- Joins a reducer's output to the crank that moves a robot's forearm.
- Datum: the output face and its axis.
- Reducer: pilot 69.97 mm, 6 high; nine M12 threads on a 110 mm circle from 20°; a 10 mm dowel at radius 55, standing out 15. An O-ring in the face, just outside the pilot, must shut in the grease, as the reducer's centre is open.
- Crank: 25 mm thick, from the plane of the output face away from the reducer, with a foot 124 wide. Its sole lies 80 from the axis, on the dowel's side, and has two 17.5 mm holes 96 apart and a 10.2 mm hole between them, all at half its thickness.
- Peak torque 3200 N m, in both directions.
- Hub and reducer go in through a 239 mm bore; the crank follows from behind.
- 150 needed a year.

The hub has to pass a 239 mm bore, so it is a plain disc, 210 mm across and 25 thick, turned from S355. A flat milled 80 mm from the axis takes the crank later. The flat is 136 mm long, so the 124 mm foot lies fully on it.

The pilot recess is 7 mm deep and blind. With the O-ring round it, the hub itself is the reducer's lid.

Nine M12 screws carry the torque by friction: 9 × 55 kN × 0.15 × 0.055 m = 4080 N m, against 3200. The dowel only sets the angle, so its hole is 10.2 mm and needs no exact distance from the pilot.

The flat has two M16 threads, 26 mm deep, and a reamed 10 mm hole for a dowel. Flat and recess are milled in one set-up, which keeps the crank square to the drive.

The part in FreeCAD (millimetres):

```python
"""Crank hub."""

import FreeCAD as App
import Part
from FreeCAD import Vector
from math import cos, radians, sin

PITCH = {4: 0.7, 5: 0.8, 6: 1, 8: 1.25, 10: 1.5, 12: 1.75, 16: 2, 20: 2.5}
TAP_DRILL = {4: 3.3, 5: 4.2, 6: 5, 8: 6.8, 10: 8.5, 12: 10.2, 16: 14, 20: 17.5}
CLEARANCE = {4: 4.5, 5: 5.5, 6: 6.6, 8: 9, 10: 11, 12: 13.5, 16: 17.5, 20: 22}
LEAD_IN = 0.5


def polar(r, angle, about=(0, 0)):
    return (about[0] + r * cos(radians(angle)), about[1] + r * sin(radians(angle)))


def circle_of(count, d, start=0, about=(0, 0)):
    return [polar(d / 2, start + 360 * k / count, about) for k in range(count)]


def top(z):
    return App.Placement(Vector(0, 0, z), App.Rotation())


def plain(face, spots, d, depth):
    """Cylinders that go into a face, against its normal."""
    down = face.Rotation.multVec(Vector(0, 0, -1))
    return [Part.makeCylinder(d / 2, depth, face.multVec(Vector(x, y, 0)), down) for x, y in spots]


def clear(face, spots, screw, depth):
    return plain(face, spots, CLEARANCE[screw], depth)


def reamed(face, spots, d, depth):
    return plain(face, spots, d, depth)


def slip(face, spots, dowel, depth):
    """For the loose end of a dowel; the play takes up the error of two drill jigs."""
    return plain(face, spots, dowel + 0.2, depth)


def tapped(face, spots, screw, depth):
    """Threaded to depth; in a blind hole the tap drill goes three pitches further."""
    return plain(face, spots, screw, depth) + plain(face, spots, TAP_DRILL[screw], depth + 3 * PITCH[screw])


J3_RV = {"pilot_d": 70, "out_pcd": 110, "out_screw": 12, "out_count": 9, "dowel": 10}  # RV-160N class
RV_PILOT_H = 6
PILOT_RECESS = RV_PILOT_H + 1  # blind: with the O-ring on the output face it shuts the reducer's open centre


def out_spots(rv):
    return circle_of(rv["out_count"], rv["out_pcd"], 180 / rv["out_count"])


def dowel_spot(rv):
    return [(rv["out_pcd"] / 2, 0)]


CRANK_T, CRANK_HUB_D, CRANK_FLAT = 25, 210, 80
CRANK_HUB_EDGE = 1
CRANK_FOOT_SPOTS = [(-48, 0), (48, 0)]
# local x runs along y, local y along z, and the normal is +x
FLAT_FACE = App.Placement(Vector(CRANK_FLAT, 0, CRANK_T / 2),
                          App.Rotation(Vector(0, 1, 0), Vector(0, 0, 1), Vector(1, 0, 0), "ZXY"))
CRANK_HUB_HOLES = (clear(top(CRANK_T), out_spots(J3_RV), J3_RV["out_screw"], CRANK_T)
                   + slip(top(CRANK_T), dowel_spot(J3_RV), J3_RV["dowel"], CRANK_T)
                   + tapped(FLAT_FACE, CRANK_FOOT_SPOTS, 16, 26)
                   + reamed(FLAT_FACE, [(0, 0)], 10, 12))


def bore(d, depth):
    """A bored seat in the lower face, with a lead-in where it opens."""
    r = d / 2
    return [Part.makeCylinder(r, depth), Part.makeCone(r + LEAD_IN, r, LEAD_IN)]


hub = Part.makeCylinder(CRANK_HUB_D / 2, CRANK_T)
hub = hub.makeChamfer(CRANK_HUB_EDGE, [e for e in hub.Edges if isinstance(e.Curve, Part.Circle)])
hub = hub.cut(Part.makeBox(CRANK_HUB_D, CRANK_HUB_D, CRANK_T, Vector(CRANK_FLAT, -CRANK_HUB_D / 2, 0)))
for tool in bore(J3_RV["pilot_d"], PILOT_RECESS) + CRANK_HUB_HOLES:
    hub = hub.cut(tool)

result = hub.removeSplitter()
Part.show(result)
```
